Between a welded steel column and the aluminium foot of a robot arm sits this plate, which gives the arm a flat, exact seat. From its centre, the column's head below is 210 mm square with M10 threads at x, y = ±88; the foot above has a 180 mm square flange with corners cut by 24 mm, four M12 screws on a Ø194 circle at 45°, and two Ø8 dowels at (±80, 40) that enter 10 mm. The arm tips the joint with up to 850 N m, it must be possible to tighten the plate's own screws with the foot in place, and 200 plates a year are needed for dry indoor use.

The foot's screws need thread and the column's screws need sunk heads, and both set the thickness. I take S235, 19.5 mm after grinding. The M12 screws reach 15 mm into tapped holes. At 850 N m two of them pull 850 / (2 × 0.159) = 2.7 kN each, measured from the foot's far edge, which is little for M12.

The M10 heads lie in counterbores 11 mm deep, so they end 1 mm under the face. At ±88 each counterbore clears the foot's cut corner by 5 mm, and a key reaches it with the foot mounted.

The outline, 210 mm square with 5 mm corners, is laser cut to match the head. Counterbores and reamed dowel holes are milled. Both dowels lie on one side of the centre, so the foot fits one way only. The outer edges are broken 0.5 mm, and zinc protects the ground faces that paint would spoil.

The model, in CadQuery:

```python
"""Mounting plate."""

import cadquery as cq

EDGE = 0.5  # cut edges that a hand meets are broken by so much
REAMED = 0.1  # a pin's hole is drilled so much smaller
CLEARANCE = {3: 3.4, 4: 4.5, 5: 5.5, 6: 6.6, 10: 11, 12: 13.5}
COUNTERBORE = {3: 6, 4: 8, 5: 10, 6: 11, 10: 18, 12: 20}
FOOT_PCD = 194
FOOT_ANGLES = range(45, 360, 90)
FOOT_DOWELS, DOWEL_D, DOWEL_DEPTH = ((80, 40), (-80, 40)), 8, 10  # both on one side, so that the foot fits one way only
FOOT_SCREW = 12
MOUNT_SCREW = 10
MOUNT_WIDTH, MOUNT_THICK, MOUNT_BOLT, MOUNT_SEAT, MOUNT_CORNER = 210, 19.5, 88, 8.5, 5

MOUNT_BOLTS = [(x, y) for x in (-MOUNT_BOLT, MOUNT_BOLT) for y in (-MOUNT_BOLT, MOUNT_BOLT)]


def make_mounting_plate():
    plate = (
        cq.Workplane("XY")
        .box(MOUNT_WIDTH, MOUNT_WIDTH, MOUNT_THICK, centered=(True, True, False))
        .edges("|Z")
        .fillet(MOUNT_CORNER)
        .faces("<Z")
        .edges()
        .chamfer(EDGE)
    )
    plate = (
        plate.faces(">Z")
        .workplane()
        .pushPoints(MOUNT_BOLTS)
        .cboreHole(CLEARANCE[MOUNT_SCREW], COUNTERBORE[MOUNT_SCREW], MOUNT_THICK - MOUNT_SEAT)
        .faces(">Z")
        .edges()
        .chamfer(EDGE)
    )
    plate = (
        plate.faces(">Z")
        .workplane()
        .polarArray(FOOT_PCD / 2, FOOT_ANGLES[0], 360, len(FOOT_ANGLES))
        .hole(FOOT_SCREW)
    )
    # Reamed, over a slightly deeper drilled hole.
    plate = plate.faces(">Z").workplane().pushPoints(FOOT_DOWELS).hole(DOWEL_D, DOWEL_DEPTH)
    return plate.faces(">Z").workplane().pushPoints(FOOT_DOWELS).hole(DOWEL_D - REAMED, DOWEL_DEPTH + 1)


result = make_mounting_plate()
```
